A robot arm hangs from a roof plate by this housing, which holds the first joint's drive. Heights are up from its open lower end; angles are from the cable inlet.
- Drive: spigot 150, seated at heights 29 to 49 and stopped at 49, with a 150 x 12 seal at the mouth. Behind it a motor of 123 and plugs reach up to 151.
- Six M6 countersunk screws hold the spigot at height 39, from 30° in steps of 60°. A 5 mm dowel clocks it at 45, 180°.
- Roof plate: four M10 on 196 at 45°, two 8 mm dowels on 196 at ±90°, and a 140 opening through which electronics are changed.
- Inlet: a round plate of 80, four M4 on 67 at 45° to the barrel's axis. Behind it, connector nuts fill a circle of 47.
- At most 200 high.
- 500 N pull, 220 N m tilting, 333 N m torque.
- 120 a year.

This is a hollow barrel with a flange and a side boss, so I cast it in sand from A356 round one core and machine only the mouths, the socket and the holes.

The barrel is 164 outside with a 5.5 wall. Strength doesn't ask for that: 220 N m gives 2 MPa in it. The wall is what sand casting fills reliably. Round the socket the metal is 7 thick after boring, and a 3 mm ledge stops the spigot.

The foot is 230 across and 16 thick, at height 179, which leaves 28 over the plugs for cables to turn. Its 140 opening matches the roof plate's. The bolt heads get 22 mm seats, since the flange runs into the barrel there. Two dowels take the torque: 333 / 0.196 = 1,700 N each.

The inlet boss stands 120 from the axis, with a 54 opening. Paint seals the outside.

The model, in OpenSCAD:

```openscad
// Arm base. x is the height, up the barrel's axis from its open lower end; y points to the cable inlet.

$fn = 96;
eps = 0.1;

BASE_H = 179;
BASE_FLANGE = 230;
BASE_FLANGE_T = 16;
BASE_BOLTS = 196;

// boss for the connectors
PORT_X = 116;
PORT_D = 80;
PORT_Y = 120;
PORT_SCREWS = 67;

CAST_WALL = 4.5;
LEDGE = 3;
KEY = 5;
KEY_IN = 4;

// socket of the joint cartridge
BARREL = 164;
SOCKET = 150;
GRIP = 20;
MOUTH = 29;  // from the reducer's seat to the end of the link that holds the cartridge
SOCKET_DEPTH = MOUTH + GRIP;
SOCKET_SCREWS = MOUTH + GRIP / 2;
SOCKET_WALL = (BARREL - SOCKET) / 2 + 0.5;

RADIAL = 6;
RADIAL_CLEAR = 6.6;              // ISO 273
SINK_D = 2.24 * RADIAL + 0.6;    // ISO 10642, with the head 0.3 under the face

BASE_OPENING = 140;
PORT_OPENING = 54;
BOLT_SEAT = 22;
BOLT_CLEAR = 11;                 // ISO 273
DOWEL = 7.97;

PORT_SCREW = 4;
PORT_SCREW_DEPTH = 8;
PORT_PITCH = 0.7;                // ISO 261
TAP_ROOM = 2;  // pitches that a blind hole is drilled beyond the tap's tip

foot = BASE_H - BASE_FLANGE_T;


// A round piece from its half section, given as [diameter, z].
module turned(points) {
    rotate_extrude($fn = 144)
        polygon([for (p = points) [p[0] / 2, p[1]]]);
}

module along_x(x = 0) {
    translate([x, 0, 0]) rotate([0, 90, 0]) children();
}

module along_y(y = 0) {
    translate([PORT_X, y, 0]) rotate([-90, 0, 0]) children();
}

// Places on a bolt circle.
module bolt_circle(diameter, count, start = 0) {
    for (k = [0 : count - 1])
        rotate([0, 0, start + 360 * k / count])
            translate([diameter / 2, 0, 0])
                children();
}

// Places round the barrel that look outward.
module spokes(diameter, count, x, start = 30) {
    for (k = [0 : count - 1])
        rotate([start + 360 * k / count, 0, 0])
            translate([x, diameter / 2, 0])
                rotate([-90, 0, 0])
                    children();
}

module sunk_hole() {
    sink = (SINK_D - RADIAL_CLEAR) / 2;
    translate([0, 0, -SOCKET_WALL])
        cylinder(d = RADIAL_CLEAR, h = SOCKET_WALL);
    translate([0, 0, -sink])
        cylinder(d1 = RADIAL_CLEAR, d2 = SINK_D + 2, h = sink + 1);
}

module tapped_hole() {
    pilot = PORT_SCREW_DEPTH + TAP_ROOM * PORT_PITCH;
    translate([0, 0, -PORT_SCREW_DEPTH])
        cylinder(d = PORT_SCREW, h = PORT_SCREW_DEPTH + 1);
    translate([0, 0, -pilot])
        cylinder(d = PORT_SCREW - PORT_PITCH, h = pilot);
}

module base_body() {
    along_x() turned([
        [0, 0], [BARREL, 0], [BARREL, foot - 7], [BARREL + 8, foot - 3],
        [BASE_FLANGE, foot], [BASE_FLANGE, BASE_H], [0, BASE_H]
    ]);
    along_y() cylinder(d = PORT_D, h = PORT_Y, $fn = 144);
}

module base_room() {
    inner = BARREL - 2 * (CAST_WALL + 1);
    // The metal that narrows the hollow round the socket, as cast.
    ledge_d = SOCKET - 2 * LEDGE;
    ledge_x = SOCKET_DEPTH + 4;

    along_x() turned([
        [0, 0], [ledge_d, 0], [ledge_d, ledge_x],
        [inner, ledge_x + (inner - ledge_d) / 2], [inner, foot - 3],
        [BASE_OPENING, foot + 4], [BASE_OPENING, BASE_H + eps], [0, BASE_H + eps]
    ]);
    along_y() turned([
        [0, 0], [PORT_D - 11, 0], [PORT_D - 11, PORT_Y - 19],
        [PORT_OPENING, PORT_Y - 12], [PORT_OPENING, PORT_Y + eps], [0, PORT_Y + eps]
    ]);
}

module bore_socket() {
    along_x() turned([
        [0, -5], [SOCKET + 1, -5], [SOCKET + 1, 0], [SOCKET, 0.5],
        [SOCKET, SOCKET_DEPTH], [0, SOCKET_DEPTH]
    ]);
    spokes(BARREL, 6, SOCKET_SCREWS) sunk_hole();
    // Where a dowel clocks the drive.
    spokes(BARREL, 1, SOCKET_DEPTH - KEY_IN, 180)
        translate([0, 0, -SOCKET_WALL])
            cylinder(d = KEY - 0.03, h = SOCKET_WALL + 0.5);
}

module base_holes() {
    along_x(foot) bolt_circle(BASE_BOLTS, 4, 45) {
        translate([0, 0, -8]) cylinder(d = BOLT_SEAT, h = 8);
        translate([0, 0, -eps]) cylinder(d = BOLT_CLEAR, h = BASE_FLANGE_T + 2 * eps);
    }
    along_x(foot - 3) bolt_circle(BASE_BOLTS, 2)
        cylinder(d = DOWEL, h = BASE_FLANGE_T + 3 + eps);
    along_y(PORT_Y) bolt_circle(PORT_SCREWS, 4, 45) tapped_hole();
}

difference() {
    base_body();
    base_room();
    bore_socket();
    base_holes();
}
```
